This is the fixed half of a prosthetic hand's flexing wrist; 120 a year. Datum: centre of its bottom face, X along the flexion axis, Z up, in mm.
- Sits on a coupling with M2.5 threads at (±8.6, ±13.3).
- Holds two Ø5 hinge pins at z 17. On them swing two lugs, |x| 6.2 to 10.2, radius 13.4, with bush flanges out to |x| 11.
- Stops the flange above, whose underside is 8 from the axis, at ±40°.
- Guides two spring buckets at y ±10.5: body Ø9.45, foot rim Ø10.1, rim's top stopped at z 7.8. Two Ø3 pins across the lugs press them down, and dip to z 14.95.
- Guides a lock bolt along X, 1.8 thick, z 0.05 to 5.8, with a 6 wide button at each end, and holds a Ø3 × 7 plunger above it at x 1.
- Passes wires at (−3, 3.4) through a Ø4.5 grommet.
- A soft boot, bore Ø43.2, grips the rim; its 1.2 high lip reaches in to Ø41.2.
- Hanging load 883 N.

Everything here guides or holds something else, so I mill it from one block of 7075-T6, then tumble and anodise it.

The lugs sweep down to z 3.6, which leaves 3.3 mm for the floor. Between them stands a tower 11.8 mm wide, up to z 13. It holds both bucket bores, the plunger and the wire bore. Each bucket bore is Ø9.5 above and Ø10.2 below, and the step at z 7.8 catches the rim.

Outside the lugs are two cheeks, 3.5 mm thick. Each takes 441 N on its pin: 441 / (5 × 3.5) = 25 MPa on average. The lug pulls 4.65 mm inboard of the cheek's middle, and that lever adds up to 6 × 441 × 4.65 / (5 × 3.5²) = 201 MPa. The 226 MPa at the bore's edge is still under half of the alloy's yield, about 500 MPa. Their tops slope at 40° to both sides, so the flange lands flat at each end of its swing, and the ridge is rounded to clear it in between.

The bolt's slot is 1.9 mm wide and open at the bottom, so a cutter reaches it and the coupling closes it. The floor is cut away at both ends for the buttons. Its rim is Ø44, for 0.4 mm of stretch a side, over a Ø41 rebate for the boot's lip.

CAD program (build123d, mm):

```python
"""Wrist base. A floor on the coupling, and two cheeks whose flanks stop the flange at each end of its swing. The tower between the lugs guides the tappets and the bolt, and has a bore of its own for the wires. Zero is 27 above the centre of the bottom face, so the hinge axis is at z -10."""

import math
from build123d import *

WRIST_FLEX = 40
PRESS = 0.02
SLIP = 0.1
LEAD_IN = 0.3
CLEAR = {2: 2.4, 2.5: 2.9, 3: 3.4, 4: 4.5}
PIVOT_D = 5
FLANGE_H = 2
WRIST_Z = -10
CHEEK_X, CHEEK_R, CHEEK_HALF, BASE_R, BASE_Z, REBATE = (11.1, 14.6), 10.5, 11, 22, (-27, -23.7), (20.5, 1.2)
GROMMET_D = 4.5
GROMMET_BORE = 3.2
BOLT_THICK = 1.8
BOLT_TOP = -21.2
BUTTON_WIDTH = 6
PLUNGER_D = 3
PLUNGER_X = 1
TOWER_HALF = 5.9
TOWER_TOP = -14
WIRE_WAY = (-3, 3.4)
CAM_PIN_D = 3
CAM_PIN_AT = (8, -4)
TAPPET_Y = 10.5
TAPPET_D = 9.5
TAPPET_LENGTH = 14.5
TAPPET_WALL = 0.8
TAPPET_RIM_D = 10.1
BASE_SCREWS = [(x, y) for x in (-8.6, 8.6) for y in (-13.3, 13.3)]


def sin(degrees):
    return math.sin(math.radians(degrees))


def cos(degrees):
    return math.cos(math.radians(degrees))


def side(x=0):
    """Sketches in (y, z), extruded toward +X."""
    return Plane.YZ.offset(x)


def level(z=0):
    return Plane.XY.offset(z)


def outline(*corners):
    """A polygon of (u, v), or (u, v, radius) for a rounded corner."""
    with BuildSketch(mode=Mode.PRIVATE) as sketch:
        points = [c[:2] for c in corners]
        turn = sum(a[0] * b[1] - a[1] * b[0] for a, b in zip(points, points[1:] + points[:1]))
        Polygon(*(points if turn > 0 else points[::-1]), align=None)
        for corner in corners:
            if len(corner) > 2:
                fillet(sketch.vertices().sort_by_distance((*corner[:2], 0))[0], corner[2])
    return sketch.sketch


def span(u0, u1, v0, v1, radius=0):
    return outline(*[(u, v, radius) if radius else (u, v) for u, v in ((u0, v0), (u1, v0), (u1, v1), (u0, v1))])


def brick(x, y, z):
    return Solid.make_box(x[1] - x[0], y[1] - y[0], z[1] - z[0], Plane((x[0], y[0], z[0])))


def both(half):
    return -half, half


def rod(at, way, d, length):
    return Solid.make_cylinder(d / 2, length, Plane(at, z_dir=way))


def turned(*profile, at=Plane.XY):
    """A body of revolution from its (radius, height) profile."""
    face = Face(Wire.make_polygon([(r, 0, z) for r, z in profile]))
    return Solid.revolve(face, 360, Axis.Z).moved(at.location)


def cut(*shapes):
    add(list(shapes), mode=Mode.SUBTRACT)


TAPPET_TOP = CAM_PIN_AT[1] - CAM_PIN_D / 2
TAPPET_STOP = TAPPET_TOP - TAPPET_LENGTH + TAPPET_WALL

(low, floor), (rebate_r, rebate) = BASE_Z, REBATE
reach = -FLANGE_H - WRIST_Z
flank = lambda y: WRIST_Z + (reach - y * sin(WRIST_FLEX)) / cos(WRIST_FLEX)
wide = CHEEK_HALF
with BuildPart() as part:
    add(turned((0, low), (rebate_r, low), (rebate_r, low + rebate), (BASE_R, low + rebate), (BASE_R, floor), (0, floor)))
    for x in (-CHEEK_X[1], CHEEK_X[0]):
        with BuildSketch(side(x)):
            add(outline((-wide, floor), (wide, floor), (wide, flank(wide), 2), (0, flank(0), CHEEK_R), (-wide, flank(wide), 2)))
            with Locations((0, WRIST_Z)):
                Circle((PIVOT_D - PRESS) / 2, mode=Mode.SUBTRACT)
        extrude(amount=CHEEK_X[1] - CHEEK_X[0])
    with BuildSketch(level(floor)):
        SlotCenterToCenter(2 * TAPPET_Y, 2 * TOWER_HALF, rotation=90)
    extrude(amount=TOWER_TOP - floor)
    cut(brick(both(BASE_R), both((BOLT_THICK + SLIP) / 2), (low, BOLT_TOP + SLIP / 2)))
    with BuildSketch(level(low)):
        for way in (-1, 1):
            add(span(way * CHEEK_X[1], way * (BASE_R + 3), *both(BUTTON_WIDTH / 2 + 1), 1.2))
    extrude(amount=floor - low, mode=Mode.SUBTRACT)
    for y in both(TAPPET_Y):
        cut(rod((0, y, low), (0, 0, 1), TAPPET_D, TOWER_TOP - low), rod((0, y, low), (0, 0, 1), TAPPET_RIM_D + SLIP, TAPPET_STOP - low))
    cut(rod((*WIRE_WAY, low), (0, 0, 1), GROMMET_BORE, TOWER_TOP - low), rod((*WIRE_WAY, TOWER_TOP), (0, 0, -1), GROMMET_D, FLANGE_H + 1))
    cut(turned((0, 0), (GROMMET_BORE / 2 + LEAD_IN, 0), (0, GROMMET_BORE / 2 + LEAD_IN), at=Plane((*WIRE_WAY, low))))
    cut(*[rod((x, y, low), (0, 0, 1), CLEAR[2.5], floor - low) for x, y in BASE_SCREWS])
    cut(rod((PLUNGER_X, 0, TOWER_TOP), (0, 0, -1), PLUNGER_D, TOWER_TOP - BOLT_TOP))

result = part.part
```
